On top of a drone's nose sits a satellite receiver with a compass, and this cover keeps spray and knocks off it. From the centre of the flat base below it, the receiver's board spans 15 mm to each side and 19 mm fore and aft, and its aerial tops out 10 mm up. The base has a locating ring, 51.2 mm outside and 1.5 mm high, with a 12 mm gap at each side. In line with those gaps, 21.5 mm from the centre, 2.2 mm thread-forming screws come up and stand 4.5 mm above the base. Three lamps on the board must be seen from above through 2 mm light pipes, at 17.5 mm aft and at -6, 0 and 6 mm across. Yearly need: 300.

The cover has to let satellite signals through and leave the compass alone, so it must be plastic. For 300 a year I print it in PA12 and save a mould.

It is a round cup, 55 mm across and 16 mm high, with 1.6 mm walls. The 51.8 mm inside drops over the base's ring with 0.3 mm all round and clears the board's corners by about 1.7 mm. The roof is 4.4 mm above the aerial.

Two columns stand inside against the wall, in the ring's gaps. Each has a 1.8 mm pilot hole, 8 mm deep, so the screws come from below and leave no opening in the roof. The columns are drawn out into the wall, which braces them, and stay 3.8 mm from the board.

Three 2.2 mm holes in the roof take the light pipes, with 0.1 mm all round for sealant. The top edge is rounded by 1.2 mm.

The part in FreeCAD (millimetres):

```python
"""Puck cap."""

import FreeCAD as App
import Part
from FreeCAD import Vector

PILOT = 1.8
TAB_PLAY = 0.2
PUCK_D = 55
PUCK_H = 16
PUCK_WALL = 1.6
PUCK_SCREW = 21.5
PUCK_LIGHTS = [(k * 6, 17.5) for k in (-1, 0, 1)]
LIGHT_D = 2


def slot(x, spacing, width, height):
    """Upright slot-shaped post centred on (x, 0), long along X."""
    a, b, r = x - spacing / 2, x + spacing / 2, width / 2
    outline = Part.Wire([
        Part.LineSegment(Vector(a, -r, 0), Vector(b, -r, 0)).toShape(),
        Part.Arc(Vector(b, -r, 0), Vector(b + r, 0, 0), Vector(b, r, 0)).toShape(),
        Part.LineSegment(Vector(b, r, 0), Vector(a, r, 0)).toShape(),
        Part.Arc(Vector(a, r, 0), Vector(a - r, 0, 0), Vector(a, -r, 0)).toShape(),
    ])
    return Part.Face(outline).extrude(Vector(0, 0, height))


puck = Part.makeCylinder(PUCK_D / 2, PUCK_H)
rim = [e for e in puck.Edges if e.CenterOfMass.z > PUCK_H - 0.01]
puck = puck.makeFillet(1.2, rim)
puck = puck.cut(Part.makeCylinder(PUCK_D / 2 - PUCK_WALL, PUCK_H - PUCK_WALL))

posts = [slot(x, 2.4, 5.4, PUCK_H - 1) for x in (PUCK_SCREW + 1.2, -PUCK_SCREW - 1.2)]
puck = puck.multiFuse(posts).removeSplitter()

holes = [Part.makeCylinder(PILOT / 2, 8, Vector(x, 0, 0)) for x in (PUCK_SCREW, -PUCK_SCREW)]
holes += [
    Part.makeCylinder((LIGHT_D + TAB_PLAY) / 2, PUCK_H + 1, Vector(x, y, 0))
    for x, y in PUCK_LIGHTS
]
puck = puck.cut(holes)

result = puck
Part.show(result)
```
